A seeding drone's rotor arms are round tubes held at their roots between two flat frame plates. Two of these pieces face each other round each tube, one above and one below. Datum: the tube's axis, at the middle of the grip.
- Tube: 40 mm outside, 1.5 mm wall, ending 37 mm inboard of the datum.
- Frame plate: its inner face lies 27 mm from the axis.
- Four M4 bolts pass through both plates and both pieces, 25 mm either way along the tube and 25.5 mm either way across it.
- An M4 screw comes through the plate at the centre. This piece must hold it with its tip in a 4.2 mm hole in the tube, so that the arm cannot turn or slide.
- Load: 175 N of lift, 695 mm out along the arm, about 120 N m.
- Outdoors, with fertiliser dust.
- 24,000 a year.

The piece has to turn a 120 N m bending moment into pressure on a thin tube without denting it, so the grip is long: 70 mm. Everything except the holes has one constant section, which suits a 6061-T6 extrusion, sawn to length, drilled and anodised.

The section is 60 mm wide. A 2.5 mm ring backs the 40.04 mm bore. Solid columns 9 mm wide stand round the bolts, so tightening does not crush the section. Two voids between ring, columns and outer skin take out metal that carries little.

Over the bore the crown stays solid and 7 mm thick, which gives the M4 index screw its thread. The piece stops 0.5 mm short of the axis, so a pair leaves a 1 mm gap and the bolts squeeze the tube before the halves can meet.

The bolts stand 50 mm apart along the tube, so the moment adds 120 / 0.05 = 2.4 kN to a pair, or 1.2 kN a bolt.

The model, in build123d:

```python
"""Arm clamp."""

import math
from collections import namedtuple
from build123d import *

Drilling = namedtuple("Drilling", "at along d depth thread", defaults=(0,))
DOWN = (0, 0, -1)
SIDES = (1, -1)
PITCH = {3: 0.5, 4: 0.7, 5: 0.8, 6: 1, 12: 1}
CLEAR = {3: 3.4, 4: 4.5, 5: 5.5, 6: 6.4}
WALL = 2.5


def about_y(half):
    """Points, and their mirror images on the -x side."""
    return [*half, *[(-p[0], *p[1:]) for p in reversed(half)]]


def about_x(half):
    """Points, and their mirror images across the x axis."""
    return [*half, *[(p[0], -p[1], *p[2:]) for p in reversed(half)]]


TUBE_D = 40
SEAT_PLAY = 0.04
SPLIT = 0.5  # half the gap between the two pieces, which stays open when the bolts are tight
CLAMP_L, CLAMP_W, CLAMP_H, CLAMP_COLUMN = 70, 60, 27, 9
CLAMP_BOLTS = about_y(about_x([(25, 25.5)]))
CLAMP_HOLES = [*[Drilling((x, y, CLAMP_H), DOWN, CLEAR[4], CLAMP_H + 2) for x, y in CLAMP_BOLTS],
               Drilling((0, 0, CLAMP_H), DOWN, 4, 12, 10)]


def outline(corners, z=0, inset=0, plane=Plane.XY):
    """A sketch of an anticlockwise polygon with rounded corners, drawn in by inset."""
    arcs = []
    for k, corner in enumerate(corners):
        here = Vector(*corner[:2])
        come = (here - Vector(*corners[k - 1][:2])).normalized()
        go = (Vector(*corners[(k + 1) % len(corners)][:2]) - here).normalized()
        turn = math.atan2(come.cross(go).Z, come.dot(go))
        inward = Vector(-come.Y - go.Y, come.X + go.X).normalized()
        here += inward * inset / math.cos(turn / 2)
        r = max(corner[2] - math.copysign(1, turn) * inset, 0.4) if corner[2:] else 0
        reach = r * math.tan(abs(turn) / 2)
        arcs.append((here - come * reach, here + inward * math.copysign(r / math.cos(turn / 2) - r, turn), here + go * reach))
    with BuildSketch(plane.offset(z)) as sketch:
        with BuildLine():
            for k, arc in enumerate(arcs):
                if (arcs[k - 1][2] - arc[0]).length > 1e-6:
                    Line(arcs[k - 1][2], arc[0])
                if (arc[0] - arc[2]).length > 1e-6:
                    ThreePointArc(*arc)
        make_face()
    return sketch.sketch


def oblong(x0, x1, y0, y1, *radius):
    (x0, x1), (y0, y1) = sorted((x0, x1)), sorted((y0, y1))
    return [(x0, y0, *radius), (x1, y0, *radius), (x1, y1, *radius), (x0, y1, *radius)]


def rod(at, along, d, length, mode=Mode.ADD):
    with BuildSketch(Plane(at, z_dir=along)) as section:
        Circle(d / 2)
    return extrude(section.sketch, length, mode=mode)


def drill(drillings):
    for h in drillings:
        rod(h.at, h.along, h.d - PITCH[h.d] if h.thread else h.d, h.depth, Mode.SUBTRACT)
        if h.thread:
            rod(h.at, h.along, h.d, h.thread, Mode.SUBTRACT)


CUT = Mode.SUBTRACT


def clamp_section():
    half, ring = CLAMP_W / 2, TUBE_D / 2 + WALL
    with BuildSketch(Plane.YZ) as section:
        add(outline(oblong(-half, half, SPLIT, CLAMP_H, 1)))
        Circle((TUBE_D + SEAT_PLAY) / 2, mode=CUT)
        with BuildSketch(mode=CUT) as voids:
            for s in SIDES:
                add(outline(oblong(s * 8, s * (half - CLAMP_COLUMN), SPLIT + WALL, CLAMP_H - WALL)))
            Circle(ring, mode=CUT)
            fillet(voids.vertices(), 0.6)
    return section.sketch


with BuildPart() as clamp:
    extrude(clamp_section(), CLAMP_L / 2, both=True)
    drill(CLAMP_HOLES)

result = clamp.part
```
